This carriage takes a camera's lens standard from its parking place out to the focus slide and locks there. 1,000 a year; outdoor use.

Datum: the standard's underside (z 0) and rear face (y 0, forward positive), x from the centre.
- Standard: 6 mm thick, shifts 5 mm sideways; an M3 thumb screw presses on its front at z 4.2.
- Way, in both tracks: throat 28 wide, undercut 31.6 × 1.3, floor at z −12.3, top at z −9.5.
- Stop on the slide: 4 mm screw head at x −20, y 17.5, top at z −8.2.
- Lock bolt: 5 mm diameter, x 10.5 to 36.5 at y 12, z −3.7, moving 1.7 inward against a 4.5 × 12 mm spring. Its 2 mm pin at x 14.5 reaches down into the way.
- Finger grips at x ±33, y 12, 3.4 mm shanks; the right one moves with the bolt. Squeeze: 12 N.

It must cross a 9.6 mm gap between the tracks.

One block of 6061 aluminium, milled in two set-ups and anodised, keeps the standard's seat and the sliding foot in line. The bolt's bore and the clamp thread are made in a jig.

The foot is 31 mm wide and 1.22 thick, with 0.04 mm of play above and below. It runs 4.5 mm further back than the deck, which gives 22.3 mm of guidance, and its ends are chamfered to find the next track.

The standard stands between a 6 mm high ledge behind and a lip in front, 6.1 mm apart, so it can slide but not tip far. The lip is 3.5 mm thick and takes the M3 thread.

Under the deck a 46 mm wide step reaches down to z −8.8, so that it meets the stop's head; the deck's own underside, at −7.5, would pass over it.

The bolt's bore is blind, 5.1 mm wide, and holds the spring at its end. Slots above and below let the moving grip and the lock pin travel.

CAD program (FreeCAD, mm):

```python
"""Carriage. Origin on the deck, under the standard's rear face."""

import FreeCAD as App
import Part
from FreeCAD import Vector

SKIN = 0.5
BED_T = 2
BED_Z = SKIN + BED_T
WAY_X, WAY_Z, UNDERCUT = 14, 6.2, (1.8, 1.3)
LEAD_IN = (0.5, 0.4)
DECK_Z = 21
POST_T = 6
DECK_X, DECK_Y, TAIL_Y = 37, (-2.3, 15.5), -6.8
GRIP_X = 33
GRIP_Y = 12
BOLT_Z, BOLT_D, BOLT_X, LOCK_X, PINCH = -3.7, 5, (10.5, 36.5), 14.5, 1.7
LOCK_SPRING = (0.55, 4.5, 9, 15.7, 12)  # wire, outside, coils, free, fitted
CLAMP_Z = 4.2


def block(x, y, z):
    size = [b - a for a, b in (x, y, z)]
    return Part.makeBox(*size, Vector(x[0], y[0], z[0]))


def slot(x, y, length, width, depth):
    r = width / 2
    a = length / 2 - r
    outline = [
        Part.LineSegment(Vector(x - a, y - r, 0), Vector(x + a, y - r, 0)),
        Part.Arc(Vector(x + a, y - r, 0), Vector(x + a + r, y, 0), Vector(x + a, y + r, 0)),
        Part.LineSegment(Vector(x + a, y + r, 0), Vector(x - a, y + r, 0)),
        Part.Arc(Vector(x - a, y + r, 0), Vector(x - a - r, y, 0), Vector(x - a, y - r, 0)),
    ]
    wire = Part.Wire([curve.toShape() for curve in outline])
    return Part.Face(wire).extrude(Vector(0, 0, -depth))


FOOT_Z = BED_Z + WAY_Z - DECK_Z
FOOT_FACES = (FOOT_Z + 0.04, FOOT_Z + UNDERCUT[1] - 0.04)
LEDGE_H, LIP_H, LIP_Y = 6, 7.5, (POST_T + 0.1, POST_T + 3.6)

foot, (sole, top) = (TAIL_Y, DECK_Y[1]), FOOT_FACES
carriage = block((-DECK_X, DECK_X), DECK_Y, (-7.5, 0)).multiFuse([
    block((-23, 23), DECK_Y, (-8.8, -7.5)),
    block((0.05 - WAY_X, WAY_X - 0.05), DECK_Y, (sole, -8.8)),
    block((-WAY_X - 1.5, WAY_X + 1.5), foot, (sole, top)),
]).removeSplitter()

for end, way in zip(foot, (1, -1)):
    lead_ins = (
        [(end, sole), (end + way * LEAD_IN[0], sole), (end, sole + LEAD_IN[0])],
        [(end, top - LEAD_IN[1]), (end + way * (LEAD_IN[1] + 0.2), top + 0.2), (end, top + 0.2)],
    )
    for corners in lead_ins:
        points = [Vector(-DECK_X, y, z) for y, z in corners]
        profile = Part.Face(Part.makePolygon(points + points[:1]))
        carriage = carriage.cut(profile.extrude(Vector(2 * DECK_X, 0, 0)))

carriage = carriage.fuse(block((-30, 30), (DECK_Y[0], 0), (0, LEDGE_H)))
carriage = carriage.fuse(block((-10, 10), LIP_Y, (0, LIP_H))).removeSplitter()

down = Vector(0, 0, -1)
grip_recess = Part.makeCylinder(1.75, -(BOLT_Z + BOLT_D / 2), Vector(-GRIP_X, GRIP_Y, 0), down)
grip_slot = slot(GRIP_X - PINCH / 2, GRIP_Y, PINCH - 0.1 + 2 * 1.75, 2 * 1.75, -BOLT_Z)
lock_slot = slot(LOCK_X + (0.8 - PINCH) / 2, GRIP_Y, PINCH + 1.2 + 2 * 1.3, 2 * 1.3, -FOOT_Z)
carriage = carriage.cut(grip_recess).cut(grip_slot).cut(lock_slot)

bolt_r = (BOLT_D + 0.1) / 2
bolt_depth = DECK_X - BOLT_X[0] + LOCK_SPRING[4] - 0.2
inward = Vector(-1, 0, 0)
bolt_hole = Part.makeCylinder(bolt_r, bolt_depth, Vector(DECK_X, GRIP_Y, BOLT_Z), inward).fuse(
    Part.makeCone(bolt_r, 0, 0.6 * bolt_r, Vector(DECK_X - bolt_depth, GRIP_Y, BOLT_Z), inward)
)
clamp_hole = Part.makeCylinder(3 / 2, 4.6, Vector(0, LIP_Y[1], CLAMP_Z), Vector(0, -1, 0))
grip_hole = Part.makeCylinder(2.5 / 2, 8.5, Vector(-GRIP_X, GRIP_Y, 0), down)
carriage = carriage.cut(bolt_hole).cut(clamp_hole).cut(grip_hole)

result = carriage.removeSplitter()
Part.show(result)
```
